Job: the hand grip of a bench bender. The operator pulls it round most of a circle with up to 160 N, several hundred times a day, so it must turn freely in the hand and must not let the hand slide off the top.

It runs on an upright steel spindle 12.9 mm in diameter and 72 mm long, which rises from a 22 mm shoulder. An M8 cap screw with a head 13 mm across and 8 mm high, on a washer 16 mm across and 1.6 mm thick, is tightened onto the spindle's end. Neither may stand out where the palm rests. Hands will be oily and the air carries scale. We build 300 machines a year with one grip each.

A hand needs a little over 80 mm, so the grip is 84 mm long. It widens from 24 mm at the foot to 39 mm at the top, and the taper stops an oily hand from riding up. The top edge has a 6.5 mm round for the palm.

I turn it from free-cutting steel bar and polish it. It then needs no moulding tool, and the steel bore runs directly on the spindle. The bore is 13 mm, which gives 0.1 mm of clearance.

The recess in the top is 19 mm across and 12.5 mm deep. It hides the washer and screw head, which end about 2.5 mm below the rim. Its floor is 71.5 mm above the foot, half a millimetre less than the spindle's length, so tightening the screw cannot clamp the grip. The washer overlaps the bore by 1.5 mm all round and keeps the grip on.

The part in OpenSCAD (millimetres):

```openscad
// Grip.

$fn = 96;

EDGE = 0.5;
GRIP_H = 84;
GRIP_D = 39;
GRIP_FOOT = 24;
GRIP_ROUND = 6.5;
GRIP_BORE = 13;
RECESS_D = 19;
RECESS_H = 12.5;

eps = 0.01;

// Half section: tapered wall, chamfered foot, rounded top
module grip_profile() {
    lean = atan2((GRIP_D - GRIP_FOOT) / 2, GRIP_H);
    round_z = GRIP_H - GRIP_ROUND;
    round_x = GRIP_FOOT / 2 + round_z * tan(lean) - GRIP_ROUND / cos(lean);
    steps = 24;

    polygon(concat(
        [
            [0, 0],
            [GRIP_FOOT / 2 - EDGE, 0],
            [GRIP_FOOT / 2 + EDGE * sin(lean), EDGE * cos(lean)]
        ],
        [
            for (i = [0 : steps])
                let (a = -lean + (90 + lean) * i / steps)
                [round_x + GRIP_ROUND * cos(a), round_z + GRIP_ROUND * sin(a)]
        ],
        [[0, GRIP_H]]
    ));
}

module grip() {
    difference() {
        rotate_extrude() grip_profile();

        translate([0, 0, -eps])
            cylinder(d = GRIP_BORE, h = GRIP_H + 2 * eps);

        translate([0, 0, GRIP_H - RECESS_H])
            cylinder(d = RECESS_D, h = RECESS_H + eps);
    }
}

grip();
```
